- Floor and end walls of a wire feeder's box on a robot arm. A hood closes the top and right side, a door the left.
- Datum: the front bolt of the rail below, under the floor; x right, y back, z up.
- Rail bolts: M6 at y 0 and 84.
- Feed unit, 2.6 kg: x 28 to 108, y −26 to 114, z 4.5 to 140; M5 screws at x 38 and 96, y −16 and 104, through a 3 mm plate on the floor.
- Wire line: x 54, z 99. In front a 30 mm tube, live with the welding voltage, leaves on it, ending at y −68; behind, an M16 liner socket.
- Gas hose, 7 mm, and a 4 mm sensor lead in front at x 54, z 53. Behind, M25 cable glands at (54, 53) and (10, 60).
- Hood and door: four M3 screws each, at z 22 and 150.
- 400 a year; spatter, dust.

Open sides give access to the feed unit, so the chassis is a U: floor, front and back wall from one sheet. DC01 bends well, and 1.5 mm is enough because the separate floor plate spreads the unit's weight. Laser cutting makes the blank with all its holes, without a tool.

The box is 150 mm wide, 215 mm long and 166.5 mm high. That encloses the unit and leaves room behind it for cables to turn.

Each wall has a 14 mm lip on both sides. The lips stiffen the walls and carry the nuts for hood and door. M3 in 1.5 mm sheet has only three threads, so the lips have 4.2 mm holes for clinch nuts, 8.5 mm from the wall's face and clear of the bend.

The lips are bent first and the walls after them. Reliefs at the floor's corners keep the bends from tearing.

The two large front holes are 40 and 30 mm, to take grommets. A plain grommet in the smaller one has a 24 mm bore, which the 7 mm gas hose and the 4 mm lead leave mostly open to spatter and dust: so it is a membrane grommet, pierced for both. The front wall has no other holes, since any without a use would stand open too. The model below shows no grommets.

The model, in build123d:

```python
"""Feeder chassis. The origin is under the floor, 94 mm behind the front rail bolt, so y here is the brief's y less 94."""

import math
from typing import NamedTuple
from build123d import *

class Gland(NamedTuple):
    d: float
    thread: float
    across: float
    collar: float
    high: float
    neck: float
    seal: float
    bore: float
    nut: tuple  # across the flats, height


GLAND = Gland(25, 9, 30, 7.2, 30, 25.8, 21.6, 17, (32, 6))
FEEDER_BOLTS = [(0, -94), (0, -10)]
FEEDER_LEFT, FEEDER_RIGHT, FEEDER_FRONT, FEEDER_BACK, FEEDER_HIGH, SHEET, FEEDER_LIP = -41, 112, -156, 59, 168, 1.5, 14
FEEDER_SCREWS = [(y, z) for y in (FEEDER_FRONT + 8.5, FEEDER_BACK - 8.5) for z in (22, 150)]
WIRE_X, WIRE_HIGH, GAS_HIGH, WIRE_HOLE, GAS_HOLE = 54, 99, 53, 40, 30
CLINCH_HOLE = 4.2
WELD_GLAND_AT, SUPPLY_GLAND_AT = (10, 60), (WIRE_X, GAS_HIGH)  # in the back wall
FEED_UNIT_SCREWS = [(x, y) for x in (38, 96) for y in (-110, 10)]
GUIDE_HOLE = 16.5
WAYS = {"+X": (1, 0, 0), "-X": (-1, 0, 0), "+Y": (0, 1, 0), "-Y": (0, -1, 0), "+Z": (0, 0, 1), "-Z": (0, 0, -1)}
PITCH = {2: 0.4, 2.5: 0.45, 3: 0.5, 4: 0.7, 5: 0.8, 6: 1, 8: 1.25, 10: 1.5, 12: 1.75, 16: 2}
CLEAR = {2.5: 2.9, 3: 3.4, 4: 4.5, 5: 5.5, 6: 6.6, 8: 9, 10: 11}
TAP_DRILL = {2.5: 2.05, 3: 2.5, 4: 3.3, 5: 4.2, 6: 5, 8: 6.8, 10: 8.5, 12: 10.2, 16: 14}


def face(way, x=0, y=0, z=0):
    """A face through that point, looking that way. Its first axis is x, or y where it looks along x."""
    return Plane((x, y, z), x_dir=(0, 1, 0) if way[1] == "X" else (1, 0, 0), z_dir=WAYS[way])


def outline(*corners):
    """A flat shape through corners (u, v), or (u, v, radius) where they are rounded."""
    points, path = [Vector(c[0], c[1]) for c in corners], []
    for k, (c, p) in enumerate(zip(corners, points)):
        a, b = (points[k - 1] - p).normalized(), (points[(k + 1) % len(points)] - p).normalized()
        r, half = c[2] if len(c) > 2 else 0, math.radians(a.get_angle(b)) / 2
        path.append([p + a * (r / math.tan(half)), p + (a + b).normalized() * (r / math.sin(half) - r), p + b * (r / math.tan(half))] if r else [p])
    edges = []
    for here, there in zip(path, path[1:] + path[:1]):
        if len(here) > 1:
            edges.append(Edge.make_three_point_arc(*here))
        edges.append(Edge.make_line(here[-1], there[0]))
    shape = Face(Wire(edges))
    return shape if shape.normal_at().Z > 0 else -shape


def rectangle(u0, u1, v0, v1, r=0):
    return outline((u0, v0, r), (u1, v0, r), (u1, v1, r), (u0, v1, r))


def turned(*corners, on=Plane.XY):
    """A round body about the plane's normal, from corners (radius, height) or (radius, height, fillet)."""
    return on * Solid.revolve(Plane.XZ * outline(*corners), 360, Axis.Z)


def folded(*corners, thick, radius):
    """The section of a sheet whose outer face runs through the corners, with every bend to the left."""
    points = [Vector(*c) for c in corners]
    normals = [(b - a).normalized().rotate(Axis.Z, 90) for a, b in zip(points, points[1:])]
    inner = [p + (m + n) * (thick / (1 + m.dot(n))) for p, m, n in zip(points, normals[:1] + normals, normals + normals[-1:])]
    bend = lambda row, r: [(p.X, p.Y, r if 0 < k < len(row) - 1 else 0) for k, p in enumerate(row)]
    return outline(*bend(points, radius + thick), *bend(inner[::-1], radius))


def prism(shape, low, high, on=Plane.XY):
    return on * Solid.extrude(Pos(0, 0, low) * shape, (0, 0, high - low))


class Facing(NamedTuple):
    """All that stands over the face within the shape is taken off."""
    name: str
    face: Plane
    shape: Face
    over: float = 8


class Pocket(NamedTuple):
    name: str
    face: Plane
    shape: Face
    depth: float
    over: float = 0


class Seat(NamedTuple):
    """A round step. A fit is H7 and has a lead-in at the depth given as its mouth, unless that lies over the face."""
    name: str
    face: Plane
    d: float
    depth: float
    at: tuple = (0, 0)
    over: float = 0
    mouth: float = None


class Groove(NamedTuple):
    """A ring between two radii, in the floor of a step that is so deep."""
    name: str
    face: Plane
    inner: float
    outer: float
    depth: float
    step: float


class LeadIn(NamedTuple):
    """The chamfer of a fit that is bored from its other end, in line with another."""
    name: str
    face: Plane
    d: float
    at: tuple = (0, 0)
    mouth: float = 0


class Holes(NamedTuple):
    """Drilled, tapped or reamed to that depth; head is the diameter and depth of a counterbore, which may start over the face."""
    name: str
    face: Plane
    points: list
    d: float
    depth: float
    how: str = "drill"
    through: bool = True
    head: tuple = None
    over: float = 0
    fine: float = None  # the pitch, where it isn't the coarse one
    reach: float = None  # how far the tap drill goes on, to open a passage


LEAD_IN = 0.5


def tap_drill(cut):
    return cut.d - cut.fine if cut.fine else TAP_DRILL[cut.d]


def machine(cuts):
    """Takes the features off the part that is being built."""
    for cut in cuts:
        if isinstance(cut, Facing):
            tools = [prism(cut.shape, 0, cut.over, cut.face)]
        elif isinstance(cut, Pocket):
            tools = [prism(cut.shape, -cut.depth, cut.over, cut.face)]
        elif isinstance(cut, Groove):
            tools = [turned((cut.inner, -cut.depth), (cut.outer, -cut.depth), (cut.outer, -cut.step), (cut.inner, -cut.step), on=cut.face)]
        elif isinstance(cut, LeadIn):
            tools = [cut.face * turned((0, -2 * LEAD_IN), (cut.d / 2 - LEAD_IN, -2 * LEAD_IN), (cut.d / 2 + LEAD_IN, 0), (0, 0))]
        elif isinstance(cut, Seat):
            r = cut.d / 2
            rim = [(r, cut.over)] if cut.mouth is None else [(r, -cut.mouth - LEAD_IN), (r + LEAD_IN, -cut.mouth)]
            tools = [cut.face * Pos(*cut.at) * turned((0, -cut.depth), (r, -cut.depth), *rim, (0, rim[-1][1]))]
        else:
            r, steps = cut.d / 2, [(0, -cut.depth)]
            if cut.how == "tap" and not cut.through:
                bottom = -(cut.reach or cut.depth + 2 * PITCH[cut.d])
                steps = [(0, bottom), (tap_drill(cut) / 2, bottom), (tap_drill(cut) / 2, -cut.depth)]
            rim = [(r, -cut.head[1]), (cut.head[0] / 2, -cut.head[1]), (cut.head[0] / 2, cut.over)] if cut.head else [(r, cut.over)]
            hole = turned(*steps, (r, -cut.depth), *rim, (0, cut.over))
            tools = [cut.face * Pos(*p) * hole for p in cut.points]
        add(tools, mode=Mode.SUBTRACT)


CHASSIS_LEFT, CHASSIS_RIGHT, CHASSIS_HIGH, BEND_ZONE, RELIEF = FEEDER_LEFT + SHEET, FEEDER_RIGHT - SHEET, FEEDER_HIGH - SHEET, 2 * SHEET, 6
FRONT_HOLES = [(WIRE_HOLE, [(WIRE_X, WIRE_HIGH)]), (GAS_HOLE, [(WIRE_X, GAS_HIGH)])]  # for a plain grommet and a membrane grommet
BACK_HOLES = [(GUIDE_HOLE, [(WIRE_X, WIRE_HIGH)]), (GLAND.d + 0.2, [WELD_GLAND_AT, SUPPLY_GLAND_AT])]
FLOOR_HOLES = [(CLEAR[6], FEEDER_BOLTS), (CLEAR[5], FEED_UNIT_SCREWS)]
CHASSIS_CUTS = [Holes("door nuts", face("-X", CHASSIS_LEFT), [(y, -z) for y, z in FEEDER_SCREWS], CLINCH_HOLE, SHEET), Holes("hood nuts", face("+X", CHASSIS_RIGHT), FEEDER_SCREWS, CLINCH_HOLE, SHEET)]

left, right, front, back = CHASSIS_LEFT, CHASSIS_RIGHT, FEEDER_FRONT, FEEDER_BACK
with BuildPart() as chassis:
    add(prism(folded((front, CHASSIS_HIGH), (front, 0), (back, 0), (back, CHASSIS_HIGH), thick=SHEET, radius=SHEET), left + BEND_ZONE, right - BEND_ZONE, face("+X")))
    add(prism(rectangle(left, right, front + RELIEF, back - RELIEF), 0, SHEET))
    for lips in (((left, front + FEEDER_LIP), (left, front), (right, front), (right, front + FEEDER_LIP)), ((right, back - FEEDER_LIP), (right, back), (left, back), (left, back - FEEDER_LIP))):
        add(prism(folded(*lips, thick=SHEET, radius=SHEET), RELIEF, CHASSIS_HIGH - 2))
    for on, holes in ((face("-Y", y=front), FRONT_HOLES), (face("-Y", y=back - SHEET), BACK_HOLES), (face("+Z", z=SHEET), FLOOR_HOLES)):
        machine([Holes("cut holes", on, places, d, SHEET) for d, places in holes])
    machine(CHASSIS_CUTS)

result = chassis.part
```
